This piece closes a hobby servo's gear room, where gears reach z 35.8, and carries the servo on its panel. Heights are from the floor and x from mid-length.
- Panel: opening 41.2 × 20.3 mm, top face at z 27.5; four 4.4 mm holes on 48.5 × 10 mm.
- Body below: lip 39.3 × 18.4 mm, 0.7 mm high from z 27.5.
- Output at x 10: bearing 6 × 10 × 2.5 mm, underside z 36.3, loaded with 210 N; a 6 mm shaft passes out.
- Two bushes, 3 × 1.4 mm, undersides z 36.0, at x −1.2 and −10.2. The pin at x −1.2 reaches z 37.3.
- A 1.5 mm stop pin circles the output at radius 5.7 mm, its tip at z 34.3. It must stop at ±90° from +x under 128 N.
- Four 2 mm thread-forming screws on 35.6 × 15 mm, tips at z 33.3.
- A name label about 10 × 16 mm goes on top.

Drips and dust outdoors; 100,000 a year.

The bearing, both bushes and the stops have to hold position to one another, so one core forms them all in a single PA6-GF30 moulding. Walls are 1.1 mm.

The bearing's outer ring presses into a 9.95 mm seat inside a 12.2 mm boss. Above it the shaft hole closes to 6.3 mm to keep grit out; the 0.15 mm left round the shaft is greased at assembly against dust and drips. Each bush has a 5 mm boss, and a small pocket clears the tip of the pin at x −1.2.

The 128 N stop load lands on two lugs. Each is a 1.2 mm face with a gusset reaching 3.2 mm behind it, placed half a pin's width off the output axis so that the pin stops at exactly 90°.

The tabs are 2.5 mm thick and span 54.3 mm, with a sloping rib on each. Their holes open outward through 2.6 mm slots. The screws form about 5 mm of thread in 1.7 mm pilots. A raised frame, 0.3 mm high, protects the label's edge.

The part in FreeCAD (millimetres):

```python
"""Top case."""

import math
import FreeCAD as App
import Part
from FreeCAD import Vector

LENGTH, WIDTH, HEIGHT = 40.7, 19.8, 37.7  # length and width hold halfway up the middle case
CORNER_R = 1.1
WALL = 1.1
DRAFT = 0.5
EDGE_R = 0.2
ROOT_R = 0.3  # where a cored room's walls meet its floor
BASE_Z = 0.8
LOW_SEAM_Z = 5.5
HIGH_SEAM_Z = 27.5
SHOULDER_Z = 36.2
FRAME_Z = BASE_Z + HEIGHT
END_FLOAT = 0.25  # for all that is shut in between two mouldings
FACE_GAP = END_FLOAT + 0.3  # between the faces of gears that overlap
OUTPUT_X = 10.0
OUTPUT_CENTRES, MOTOR_CENTRES = 11.2, 9.0  # from the middle pin to the output and to the other bush
MIDDLE_X = OUTPUT_X - OUTPUT_CENTRES
MOTOR_X = MIDDLE_X - MOTOR_CENTRES
SCREW_PITCH = 35.6, 15.0
PILOT_D = 1.7
PILOT_DEPTH = 6.0
POST_R = 1.9
RIM_STEP, RIM_INSET = 0.3, 0.45
TAB_SPAN, TAB_W, TAB_T, TAB_R = 54.3, 18.8, 2.5, 1.4
MOUNT_PITCH, MOUNT_D, MOUNT_SLOT = (48.5, 10.0), 4.4, 2.6  # standard-size servo mounting, nominally 48 x 10
RIB_W, RIB_H = 1.2, 1.6
PLATFORM_X, PLATFORM_W, PLATFORM_Z, PLATFORM_R = -14.0, 17.8, 38.2, 0.7
ROUND_STEP_D, BLEND_R = 19.0, 4.0
FRAME_L, FRAME_RIM = 12.5, 0.8
PAD_D, PAD_Z = 4.2, 38.8
SEGMENT_R, SEGMENT_Z = 6.3, 37.7
BOSS_D, BOSS_Z = 13.0, 39.6
CAP_D, CAP_Z = 10.8, 40.1
SHAFT_HOLE_D = 6.3
LABEL_R = 0.3
SKIRT_T = 0.5
LIP_H = 0.7
LEAD_IN = 0.3
PIN_D = 1.5
PIN_ROOM_D, PIN_ROOM_H = 1.9, 0.4  # over the middle pin's tip, inside the pad
BUSH_D = 3.0
BUSH_H = 1.4
BUSH_BOSS_D = 5.0
BUSH_PROUD = 0.1
TOP_BUSH_Z = 36.0  # their undersides
PLASTIC_PRESS = 0.03
STUB_PROUD = 0.1
THIRD_WHEEL_T = 3.0
PINION_TOP = TOP_BUSH_Z - END_FLOAT
THIRD_WHEEL_Z = PINION_TOP - STUB_PROUD - THIRD_WHEEL_T
OUTPUT_Z = 26.2
LUG_T, LUG_GUSSET_L, LUG_Y = 1.2, 4.4, 5.2
BEARING = 6, 10, 2.5  # MR106, open: bore, outside, width
UPPER_BEARING_Z, BEARING_BOSS_D = 36.3, 12.2
SEAT_PRESS = 0.05
RING_RELIEF, RING_SHOULDER = 0.2, 0.45  # a shoulder touches one ring only
SLOPE = math.tan(math.radians(DRAFT))
SCREWS = [(i * SCREW_PITCH[0] / 2, j * SCREW_PITCH[1] / 2) for i in (-1, 1) for j in (-1, 1)]
HOLE_WAIST_Z = (LOW_SEAM_Z + HIGH_SEAM_Z) / 2  # halfway up the middle case, where LENGTH and WIDTH hold
LIP_Z = HIGH_SEAM_Z + LIP_H
WHEEL_TOP = THIRD_WHEEL_Z - FACE_GAP - OUTPUT_Z
LUG_Z = OUTPUT_Z + WHEEL_TOP + FACE_GAP


def arc_points(x, y, z, r, start, end):
    """Start, middle and end of an arc about (x, y), between two angles in degrees."""
    angles = [math.radians(a) for a in (start, (start + end) / 2, end)]
    return [Vector(x + r * math.cos(a), y + r * math.sin(a), z) for a in angles]


def closed_wire(corners):
    """A closed outline through sharp corners, of one point each, and arcs, of three points each."""
    edges = []
    for k, corner in enumerate(corners):
        last = corners[k - 1][-1]
        if last.distanceToPoint(corner[0]) > 1e-6:
            edges.append(Part.LineSegment(last, corner[0]).toShape())
        if len(corner) == 3:
            edges.append(Part.Arc(*corner).toShape())
    return Part.Wire(edges)


def rounded_rectangle(length, width, r, z, x=0.0):
    a, b = length / 2 - r, width / 2 - r
    return closed_wire([
        arc_points(x + a, b, z, r, 0, 90),
        arc_points(x - a, b, z, r, 90, 180),
        arc_points(x - a, -b, z, r, 180, 270),
        arc_points(x + a, -b, z, r, 270, 360)])


def prism(outline, height):
    return Part.Face(outline).extrude(Vector(0, 0, height))


def case_size(z, inset=0.0):
    """Length and width of the case at a height: it is widest at the lower seam and drafts away from it."""
    less = (abs(z - LOW_SEAM_Z) - (HOLE_WAIST_Z - LOW_SEAM_Z)) * SLOPE + inset
    return LENGTH - 2 * less, WIDTH - 2 * less


def drafted_case(z, height, inset=0.0):
    """A length of the case's outer form, whose sides close by the draft as they rise."""
    r = CORNER_R - inset
    low = rounded_rectangle(*case_size(z, inset), r, z)
    high = rounded_rectangle(*case_size(z + height, inset), r - height * SLOPE, z + height)
    return Part.makeLoft([low, high], True, True)


def room_outline(z, r=POST_R):
    """The inside of the case, between its walls and its four screw posts."""
    length, width = case_size(z, WALL)
    a, b = length / 2, width / 2
    x, y = SCREW_PITCH[0] / 2, SCREW_PITCH[1] / 2
    return closed_wire([
        [Vector(a, y - r, z)], arc_points(x, y, z, r, 270, 180), [Vector(x - r, b, z)],
        [Vector(r - x, b, z)], arc_points(-x, y, z, r, 360, 270), [Vector(-a, y - r, z)],
        [Vector(-a, r - y, z)], arc_points(-x, -y, z, r, 90, 0), [Vector(r - x, -b, z)],
        [Vector(x - r, -b, z)], arc_points(x, -y, z, r, 180, 90), [Vector(a, r - y, z)]])


def cored_room(z, height):
    """The room that a core forms in the case: drafted, and rounded at its far end."""
    top = z + height
    room = Part.makeLoft([room_outline(z), room_outline(top, POST_R + height * SLOPE)], True, True)
    return round_top(room, top, ROOT_R)


def round_body(profile):
    """A half section, as (diameter, height) corners, revolved about z."""
    points = [Vector(d / 2, 0, z) for d, z in profile]
    return Part.Face(Part.makePolygon(points + points[:1])).revolve(Vector(0, 0, 0), Vector(0, 0, 1), 360)


def round_top(part, z, r):
    return part.makeFillet(r, [e for e in part.Edges if abs(e.CenterOfMass.z - z) < 0.001])


def platform_outline(z, inset=0.0):
    """The raised plate over the gears, which runs into the round step about the output."""
    left, half = PLATFORM_X + inset + PLATFORM_R, PLATFORM_W / 2 - inset
    r = ROUND_STEP_D / 2 - inset
    blend_y = half + BLEND_R
    lean = math.acos(blend_y / (r + BLEND_R))
    blend_x = OUTPUT_X - (r + BLEND_R) * math.sin(lean)
    lean = math.degrees(lean)
    return closed_wire([
        arc_points(OUTPUT_X, 0, z, r, -90 - lean, 90 + lean),
        arc_points(blend_x, blend_y, z, BLEND_R, lean - 90, -90),
        arc_points(left, half - PLATFORM_R, z, PLATFORM_R, 90, 180),
        arc_points(left, PLATFORM_R - half, z, PLATFORM_R, 180, 270),
        arc_points(blend_x, -blend_y, z, BLEND_R, 90, 90 - lean)])


def top_case_skin():
    rim_z, tab_z = SHOULDER_Z - RIM_STEP, HIGH_SEAM_Z + TAB_T
    skin = round_top(drafted_case(HIGH_SEAM_Z, rim_z - HIGH_SEAM_Z), rim_z, RIM_STEP)
    rim = rounded_rectangle(*case_size(rim_z, RIM_INSET), CORNER_R - RIM_INSET, rim_z)
    skin = skin.fuse(prism(rim, RIM_STEP)).removeSplitter()

    # mounting tabs with open holes, each stiffened by a sloping rib
    tabs = prism(rounded_rectangle(TAB_SPAN, TAB_W, TAB_R, HIGH_SEAM_Z), TAB_T)
    tabs = round_top(tabs, tab_z, EDGE_R)
    slot_l = TAB_SPAN - MOUNT_PITCH[0]
    for i in (-1, 1):
        for j in (-1, 1):
            y = j * MOUNT_PITCH[1] / 2
            hole = Part.makeCylinder(MOUNT_D / 2, TAB_T, Vector(i * MOUNT_PITCH[0] / 2, y, HIGH_SEAM_Z))
            slot = Part.makeBox(slot_l, MOUNT_SLOT, TAB_T,
                                Vector(i * TAB_SPAN / 2 - slot_l / 2, y - MOUNT_SLOT / 2, HIGH_SEAM_Z))
            tabs = tabs.cut(hole.fuse(slot))
    skin = skin.fuse(tabs).removeSplitter()
    rib = [(-TAB_SPAN / 2, tab_z), (TAB_SPAN / 2, tab_z),
           (LENGTH / 2 - RIM_INSET, tab_z + RIB_H), (RIM_INSET - LENGTH / 2, tab_z + RIB_H)]
    points = [Vector(x, -RIB_W / 2, z) for x, z in rib]
    rib = Part.Face(Part.makePolygon(points + points[:1])).extrude(Vector(0, RIB_W, 0))
    skin = skin.fuse(rib).removeSplitter()

    # platform, and the frame round the label
    platform = prism(platform_outline(rim_z - RIM_STEP), PLATFORM_Z - rim_z + RIM_STEP)
    skin = skin.fuse(round_top(platform, PLATFORM_Z, EDGE_R)).removeSplitter()
    frame_x = PLATFORM_X + FRAME_L / 2
    frame = prism(rounded_rectangle(FRAME_L, PLATFORM_W, PLATFORM_R, SHOULDER_Z, frame_x), FRAME_Z - SHOULDER_Z)
    skin = skin.fuse(round_top(frame, FRAME_Z, EDGE_R)).removeSplitter()

    # round segment over the second gear, stepped output boss, pad over the middle pin
    for x, d, z in ((MOTOR_X, 2 * SEGMENT_R, SEGMENT_Z), (OUTPUT_X, BOSS_D, BOSS_Z), (OUTPUT_X, CAP_D, CAP_Z), (MIDDLE_X, PAD_D, PAD_Z)):
        step = Part.makeCylinder(d / 2, z - SHOULDER_Z, Vector(x, 0, SHOULDER_Z))
        skin = skin.fuse(round_top(step, z, EDGE_R)).removeSplitter()
    label = prism(rounded_rectangle(FRAME_L - 2 * FRAME_RIM, PLATFORM_W - 2 * FRAME_RIM, LABEL_R, PLATFORM_Z, frame_x),
                  FRAME_Z - PLATFORM_Z)
    label = label.cut(Part.makeCylinder(PAD_D / 2, FRAME_Z - PLATFORM_Z, Vector(MIDDLE_X, 0, PLATFORM_Z)))
    return skin.cut(label).removeSplitter()


def make_top_case():
    _, outside, width = BEARING
    ceiling, roof, seat_top = SHOULDER_Z - WALL, PLATFORM_Z - WALL, UPPER_BEARING_Z + width
    seat, boss_z = outside - SEAT_PRESS, TOP_BUSH_Z + BUSH_PROUD
    case = top_case_skin()

    # rebate for the middle case's lip, and the gear room
    case = case.cut(drafted_case(HIGH_SEAM_Z, LIP_H, SKIRT_T))
    case = case.cut(cored_room(LIP_Z, ceiling - LIP_Z))
    vault = prism(platform_outline(ceiling - ROOT_R, WALL), roof - ceiling + ROOT_R)
    case = case.cut(round_top(vault, roof, ROOT_R))
    case = case.cut(Part.makeCylinder(SEGMENT_R - WALL, SEGMENT_Z - WALL - ceiling, Vector(MOTOR_X, 0, ceiling)))

    # stop lugs, each a face with a gusset behind it
    lug_x, lug_end = OUTPUT_X - PIN_D / 2, (WIDTH - WALL * 1.5) / 2
    lug = Part.makeBox(LUG_T, lug_end - LUG_Y, roof - LUG_Z, Vector(lug_x - LUG_T, LUG_Y, LUG_Z))
    gusset = Part.makeBox(LUG_GUSSET_L, LUG_T, roof - LUG_Z, Vector(lug_x - LUG_GUSSET_L, LUG_Y, LUG_Z))
    lug = lug.fuse(gusset).removeSplitter()
    case = case.fuse(lug).fuse(lug.mirror(Vector(0, 0, 0), Vector(0, 1, 0))).removeSplitter()

    # seat of the upper bearing
    boss = Part.makeCylinder(BEARING_BOSS_D / 2, roof - UPPER_BEARING_Z, Vector(OUTPUT_X, 0, UPPER_BEARING_Z))
    case = case.fuse(boss).removeSplitter()
    bore = round_body([
        (0, UPPER_BEARING_Z), (seat + 2 * LEAD_IN, UPPER_BEARING_Z), (seat, UPPER_BEARING_Z + LEAD_IN), (seat, seat_top),
        (outside - 2 * RING_SHOULDER, seat_top), (outside - 2 * RING_SHOULDER, seat_top + RING_RELIEF),
        (SHAFT_HOLE_D, seat_top + RING_RELIEF), (SHAFT_HOLE_D, CAP_Z), (0, CAP_Z)])
    case = case.cut(bore.translated(Vector(OUTPUT_X, 0, 0)))

    # seats of the two pin bushes
    for x in (MIDDLE_X, MOTOR_X):
        case = case.fuse(Part.makeCylinder(BUSH_BOSS_D / 2, roof - boss_z, Vector(x, 0, boss_z))).removeSplitter()
        case = case.cut(blind_seat(BUSH_D - PLASTIC_PRESS, BUSH_H - BUSH_PROUD).translated(Vector(x, 0, boss_z)))
    case = case.cut(Part.makeCylinder(PIN_ROOM_D / 2, PIN_ROOM_H, Vector(MIDDLE_X, 0, TOP_BUSH_Z + BUSH_H)))

    # pilot holes for the case screws
    for x, y in SCREWS:
        case = case.cut(blind_seat(PILOT_D, PILOT_DEPTH).translated(Vector(x, y, LIP_Z)))
    return case.removeSplitter()


def blind_seat(d, depth):
    """A round seat with a lead-in; its mouth is at z = 0, its floor at z = depth."""
    return round_body([(0, 0), (d + LEAD_IN, 0), (d, LEAD_IN), (d, depth), (0, depth)])


result = make_top_case()
Part.show(result)
```
